- Carries the fixed axle of a chain's idler wheel and lets the chain be tightened along y.
- Datum: the axle's centre on the rail's floor, y away from the drive.
- Axle: a spigot of 11.8 mm, 2 mm long, under a collar of 17 mm, to be welded in. The chain runs at z 37, with an outer radius of 43 mm, and pulls up to 720 N toward -y.
- Clamping: two M8 bolts come up through floor slots at x ±32, y 36, with 14 mm of stroke.
- Tightening: an M8 screw through the end plate at x 0, z 24, with a lock nut 6.8 mm high on the plate's inner face. The end plate's face is at y 86.
- Guide angles run at x ±52 and beyond, above z 37.
- The floor is open to rain; a club's caretaker does the adjusting.
- 200 a year.

The chain pulls 37 mm above the floor and tries to tip the slide onto its front edge. The clamp bolts therefore lie behind the axle, on the side that lifts. Even if the tension screw took nothing, 720 N × 37 mm over the 81 mm from front edge to bolts is only 330 N for the pair.

The slide is 4 mm S235, laser cut and bent once. The base reaches 45 mm forward and 68 mm back; the upright flange is 38 mm high and takes the tension screw. Its inner face at y 64 leaves room for a weld nut behind the chain. At the far end of the stroke 11 mm remain to the end plate, and 4 mm to the lock nut on it.

The width of 98 mm passes between the guides. Three 10.5 mm holes centre M8 weld nuts, so the bolts need no spanner inside the rail; only the tension screw's lock nut does. A 12 mm hole takes the axle's spigot. A plug weld from below fills the other 2 mm of the hole and is ground flush, so that the slide lies flat on the floor; a fillet round the collar, on top, shares the chain's moment. Zinc plating follows the welding.

The model, in CadQuery:

```python
"""Idler slide."""

import cadquery as cq

THICK = 4
WELD_NUT_HOLE = 10.5
SLIDE_W, SLIDE_FRONT, SLIDE_BACK, SLIDE_H = 98, 45, 68, 38  # idler slide
SLIDE_BOLTS = [(-32, 36), (32, 36)]
JACK_H = 24
IDLER_BEARING = (12, 32, 10)

slide = (
    cq.Workplane("YZ")
    .moveTo(-SLIDE_FRONT, 0)
    .lineTo(SLIDE_BACK - 2 * THICK, 0)
    .tangentArcPoint((2 * THICK, 2 * THICK))
    .lineTo(SLIDE_BACK, SLIDE_H)
    .lineTo(SLIDE_BACK - THICK, SLIDE_H)
    .lineTo(SLIDE_BACK - THICK, 2 * THICK)
    .tangentArcPoint((-THICK, -THICK))
    .lineTo(-SLIDE_FRONT, THICK)
    .close()
    .extrude(SLIDE_W / 2, both=True)
    .edges("(|Z and <Y) or (|Y and >Z)")
    .fillet(5)
)
slide = (
    slide
    .cut(cq.Workplane("XY").circle(IDLER_BEARING[0] / 2).extrude(THICK))
    .cut(cq.Workplane("XY").pushPoints(SLIDE_BOLTS).circle(WELD_NUT_HOLE / 2).extrude(THICK))
    .cut(
        cq.Workplane("XZ", origin=(0, SLIDE_BACK, 0))
        .center(0, JACK_H)
        .circle(WELD_NUT_HOLE / 2)
        .extrude(THICK)
    )
)

result = slide
```
